- Lets air into a high-vacuum pump after switch-off, while its rotor may still be turning. Closed, it must be vacuum-tight.
- Worked by hand, without tools: three turns open it. It must still hold in its thread then.
- The air must come in gently, at about 0.1 l/s.
- Port, in a flat vertical face: G1/8 (9.73 mm, pitch 0.907), threaded from 2.2 to 10 mm deep and open behind. An O-ring, 10 x 1.5, lies in a rebate round the mouth, 13.9 mm across and 1.1 deep.
- Room: 28 mm out from the face, with the screw open.
- Indoor air at 5 to 35 °C; the body reaches 100 °C during a bake.
- 4,000 a year.

The screw is valve and restrictor in one. Screwed home, its 16 mm head closes on the face round the rebate and squeezes the O-ring.

Air enters by a 0.8 mm cross hole, 1.9 mm under the head, and leaves through a 2.5 mm drilling up the middle. The small hole sets the flow: 0.5 mm² × 0.2 l/s per mm² = 0.1 l/s. The 2.5 mm drilling alone would pass ten times as much.

The cross hole's place follows from the three turns. They lift the screw 3 × 0.907 = 2.7 mm, which brings the hole just above the O-ring and into free air. When closed, the hole lies inside the seal.

The threaded end is 8 mm long, so about 2.5 mm of thread still holds when the screw is open. The head is 8 mm tall, enough for finger and thumb. On a smooth rim fingers would slip against the squeezed O-ring, so it has a straight knurl of 0.8 mm pitch: 63 grooves, 0.3 mm deep. They end 1 mm short of the underside, which must stay flat.

It is turned from 303 stainless, which cuts well and stands repeated use.

CAD program (build123d, mm):

```python
"""Vent screw."""

from math import radians, tan
from build123d import *

G18_D = 9.728
G18_L = 8
G18_HEAD = 16
KNOB_H = 8
KNURLS, KNURL_DEEP, KNURL_END = 63, 0.3, 1  # 0.8 pitch; ends short of the underside, which must stay flat
VENT_D, VENT_END, VENT_CROSS, VENT_Z = 2.5, -1, 0.8, -1.9
CUT = Mode.SUBTRACT


def turned(*profiles):
    """A solid of revolution about Z through (radius, z) points."""
    with BuildPart() as p:
        with BuildSketch(Plane.XZ):
            Polygon(*[q for profile in profiles for q in profile], align=None)
        revolve(axis=Axis.Z)
    return p.part.solid()


def drilled(d, depth, tap=0, tap_depth=0):
    """A blind hole down from z = 0, with the drill's point and its thread."""
    thread = [(tap / 2, 0), (tap / 2, -tap_depth), (d / 2, -tap_depth)] if tap else [(d / 2, 0)]
    return turned([(0, 0)], thread, [(d / 2, -depth), (0, -depth - d / 2 * tan(radians(31)))])


def radial(r, z, count):
    """Places evenly spaced round a cylinder, each with Z outward."""
    return [Rot(0, 0, 360 * k / count) * Pos(r, 0, z) * Rot(0, 90, 0) for k in range(count)]


def screwed_end(d, length):
    """The threaded end of a plug, down from its head."""
    return [(d / 2, 0), (d / 2, 0.6 - length), (d / 2 - 0.6, -length)]


def head(d, h):
    return [(d / 2 - 0.5, h), (d / 2, h - 0.5), (d / 2, 0)]


with BuildPart() as p:
    add(turned([(0, KNOB_H)], head(G18_HEAD, KNOB_H), screwed_end(G18_D, G18_L), [(0, -G18_L)]))
    with Locations(Pos(0, 0, -G18_L) * Rot(180, 0, 0)):
        add(drilled(VENT_D, G18_L + VENT_END), mode=CUT)
    with Locations(*radial(G18_D / 2, VENT_Z, 1)):  # the restrictor, clear of the O-ring
        Hole(VENT_CROSS / 2, G18_D / 2)
    with BuildSketch(Plane.XY.offset(KNOB_H)):  # straight knurl, for a grip without tools
        with PolarLocations(G18_HEAD / 2, KNURLS):
            RegularPolygon(KNURL_DEEP, 4)
    extrude(amount=KNURL_END - KNOB_H, mode=CUT)

result = p.part
```
